An electrician tightens this M5 screw to 2.5 N m, with a size 2 cross tip or a 1 × 5.5 blade, to clamp a conductor. It runs in a 5 mm thick nut; the datum is the nut's outer face, with depth counted inwards. The screw's tip has to travel from 5.7 to 13.5 deep and push a loose saddle ahead of it. Staked lips stand 1.2 out of the nut's face, and the head must not touch them. With the tip at 5.7, a wall lies 15 in front of the nut, with 1 mm of saddle in between. That saddle is drawn back by the head through a fork 6.2 wide. Two go into each breaker, 4,000,000 a year.

The tip must reach 13.5 deep with the head clear of the 1.2 lips, so the shank needs at least 14.7. At 16 it stops with 1.3 to spare. Open, it leaves 14 − 10.3 = 3.7 for the head, which is 3.5 high. A 7.8 head overlaps the fork by 0.8 on each side.

The full 2.5 N m passes through the thread's 4 mm core: 2,500 / 12.7 ≈ 200 MPa of shear, equal to about 340 MPa in tension, which is the yield point of a soft 4.8 screw. So it is 23MnB4, cold-headed, thread-rolled, hardened to class 8.8 and zinc-plated.

The recess takes both drivers: a cross and a 5.8 × 1.1 slot, 2.5 deep, round a small cone. The slot ends 1 inside the rim, which keeps the blade from sliding off. The first 1.5 under the head is plain, since it never enters the nut. The tip is chamfered 0.5 to find the thread.

The model, in CadQuery:

```python
"""Terminal screw. z = 0 is the underside of the head and the tip points to -z; with the tip 5.7 deep, the nut's outer face is at z = -10.3."""

import cadquery as cq

SCREW_D = 5
SCREW_L = 16
HEAD_D = 7.8
HEAD_H = 3.5
CROSS, SLOT, RECESS_DEPTH = (1, 5), (5.8, 1.1), 2.5  # for a size 2 cross tip (ISO 8764) or a 1 x 5.5 blade
RECESS = [(1.6, HEAD_H), (1.15, HEAD_H - RECESS_DEPTH), (0, HEAD_H - RECESS_DEPTH - 0.4)]  # the cone in its middle


part = (
    cq.Workplane("XZ")
    .moveTo(0, -SCREW_L)
    .lineTo(SCREW_D / 2 - 0.5, -SCREW_L)
    .lineTo(SCREW_D / 2, 0.5 - SCREW_L)
    .lineTo(SCREW_D / 2, -0.2)
    .tangentArcPoint((0.2, 0.2))
    .lineTo(HEAD_D / 2 - 0.3, 0)
    .tangentArcPoint((0.3, 0.3))
    .lineTo(HEAD_D / 2, HEAD_H - 0.6)
    .tangentArcPoint((-0.6, 0.6))
    .lineTo(*RECESS[0])
    .lineTo(*RECESS[1])
    .lineTo(*RECESS[2])
    .close()
    .revolve(360, (0, 0, 0), (0, 1, 0))
)

head_top = cq.Workplane("XY", origin=(0, 0, HEAD_H))
cross = head_top.rect(*CROSS).extrude(-RECESS_DEPTH)
slot = head_top.rect(*SLOT).extrude(-RECESS_DEPTH)

result = part.cut(cross.union(slot))
```
